Wanted: the short shaft on which a prosthetic thumb swings. It ties a gear wheel to the thumb's carrier and runs in a bush below them. All heights are from the bush's top face.

- Bush: oil-soaked sintered bronze, 4 mm bore, 4 mm long, in a blind hole whose floor is at −4.6 mm.
- Wheel: from 0.1 to 5.9 mm, with a recess 7.2 mm across and 0.6 mm deep in its underside.
- Carrier: from 5.9 mm up, socket 6.2 mm deep. It must come off for service; the wheel need not.
- Both have a 6.00 mm bore with two flats 4.52 mm apart.
- Torque: 1.1 N·m at most, both ways, over a 95° swing.
- Side load on the bush: up to 200 N, from the thumb and the gear teeth together.
- Quantity: 300 a year.

Torque passes through flats, so no pin or key has to fit into a 6 mm shaft. Two flats 4.5 mm apart run from the collar to the top and serve wheel and carrier alike. At 1.1 N·m their edges press with about 80 MPa, which 303 stainless bears unhardened.

The shaft is turned from bar and the flats are milled. Its rounds differ by fit. In the wheel it is 6.02 mm, a press fit. In the carrier it is 5.97 mm, so the carrier slides off. A collar 7 mm across and 0.6 mm thick sits in the wheel's recess and stops the wheel as it is pressed down from the top.

The journal is 3.97 mm for the 4 mm bush and ends 0.1 mm short of the bush's lower face, well clear of the hole's floor. With 200 N at the middle of the bush it bends with only about 65 MPa. The top is tapered to lead the carrier on.

The model, in CadQuery:

```python
"""Spigot. Z points up to the carrier; z = 0 lies 1.9 mm above the bush's top face."""

import cadquery as cq

SWING_W = 3.6
CARRIER_FOOT = 4
SPIGOT_D = 6
SPIGOT_FLAT = 2.25
SPIGOT_TOP = 10
SPIGOT_COLLAR = (3.5, -1.2)  # the wheel is pressed down to it
SPIGOT_OUT = [(1.7, -5.8), (1.985, -5.5), (1.985, -SWING_W / 2), (SPIGOT_COLLAR[0], -SWING_W / 2), SPIGOT_COLLAR, (SPIGOT_D / 2 + 0.01, SPIGOT_COLLAR[1]),
              (SPIGOT_D / 2 + 0.01, CARRIER_FOOT - 0.5), (SPIGOT_D / 2 - 0.015, CARRIER_FOOT), (SPIGOT_D / 2 - 0.015, SPIGOT_TOP - 0.6), (2, SPIGOT_TOP)]

flats = (
    cq.Workplane("XY", origin=(0, 0, SPIGOT_COLLAR[1]))
    .pushPoints([(0, s * (SPIGOT_FLAT + 4) / 2) for s in (1, -1)])
    .rect(8, 4 - SPIGOT_FLAT)
    .extrude(SPIGOT_TOP - SPIGOT_COLLAR[1])
)

spigot = (
    cq.Workplane("XZ")
    .polyline(SPIGOT_OUT + [(0, SPIGOT_TOP), (0, SPIGOT_OUT[0][1])])
    .close()
    .revolve(360, (0, 0, 0), (0, 1, 0))
    .cut(flats)
)

result = spigot
```
